This part closes a robot's iron base from below and carries what lies inside. x runs to the rear from the base's upright axis; the robot's floor is z = 0.
- Opening: x = -164 to 394, 318 mm wide, with corner radii of 64 mm in front and 9 mm behind. A flat iron ledge, 23 mm wide, surrounds it at z = 10 and can be tapped from below. A foam strip runs in a groove in the ledge, 3 to 9 mm from the opening's edge.
- On top: a circuit board, 80 × 170 mm, centred at x = 300, on five supports; a battery beside it with two; a cable clamp on an M6 stud at (140, -85), which reaches 9 mm down from the sheet's upper face. One loose turn of the robot's cables, 26 mm thick and about 280 mm across, lies round the upright axis and slides on the sheet as the robot turns.
- Nothing may touch the robot's floor.
- IP54 against coolant; 1,500 a year.

The load is a board, a battery, a clamp and a loose turn of cables, so a flat 2 mm sheet of DC01 is enough. It is laser cut and painted.

The outline is 600 × 360 mm. It overlaps the opening by 21 mm all round and stays 2 mm inside the ledge's edge.

Twelve M5 screws pull it against the ledge and squeeze the foam. They sit close to the plate's edge, outside the foam, so their holes can't let coolant in. The sheet lies from z = 8 to 10, and the 5 mm screw heads end 3 mm above the floor. The clamp's stud reaches lowest, to 1 mm above it.

Board and battery stand on press-in standoffs, whose seven 4.2 mm holes are drilled after the laser. A 6.6 mm hole takes the clamp's stud. These eight holes lie inside the foam, so sealing compound goes into the standoffs' threads and under the clamp's nut. With everything fixed to the plate, board, battery and clamp go in with it from below.

CAD program (OpenSCAD, mm):

```openscad
// Floor plate. Its underside is z = 0 here, which lies 8 mm above the robot's floor; x and y are the robot's.

$fn = 96;
eps = 0.01;

// Spots or circles, with their mirror images across the first coordinate's axis.
function paired(spots) = [
    each spots,
    for (s = spots) if (abs(s[1]) > 1e-6) [for (k = [0 : len(s) - 1]) k == 1 ? -s[k] : s[k]]
];

// Spots or circles, with their mirror images across the second coordinate's axis.
function abreast(spots) = [
    each spots,
    for (s = spots) [for (k = [0 : len(s) - 1]) k == 0 ? -s[k] : s[k]]
];

CLEAR_5 = 5.5;
CLEAR_6 = 6.6;
SHEET = 2;
FLOOR_PLATE = paired([[-100, 95, 85], [385, 150, 30]]);  // it lies under a ledge, on a foam strip in a groove
FLOOR_SCREWS = paired([[-178, 0], [-155, 150], [-50, 173], [100, 173], [250, 173], [401, 166], [408, 0]]);
MEASURING_BOARD_AT = [300, 0];
MEASURING_BOARD_HOLES = paired(concat(abreast([[35, 80]]), [[35, 0]]));
BATTERY_AT = [300, -136];
BATTERY_SCREWS = abreast([[38, 0]]);
BASE_CLAMP_AT = [140, -85];
STANDOFF_HOLE = 4.2;

// The belt round the circles.
module outline(circles) {
    hull()
        for (c = circles)
            translate([c[0], c[1]])
                circle(r = c[2], $fn = 360);
}

// Cutters for round holes through the sheet.
module holes(d, spots) {
    for (spot = spots)
        translate([spot[0], spot[1], -eps])
            cylinder(d = d, h = SHEET + 2 * eps);
}

difference() {
    linear_extrude(height = SHEET)
        outline(FLOOR_PLATE);

    holes(CLEAR_5, FLOOR_SCREWS);
    translate(MEASURING_BOARD_AT)
        holes(STANDOFF_HOLE, MEASURING_BOARD_HOLES);
    translate(BATTERY_AT)
        holes(STANDOFF_HOLE, BATTERY_SCREWS);
    holes(CLEAR_6, [BASE_CLAMP_AT]);
}
```
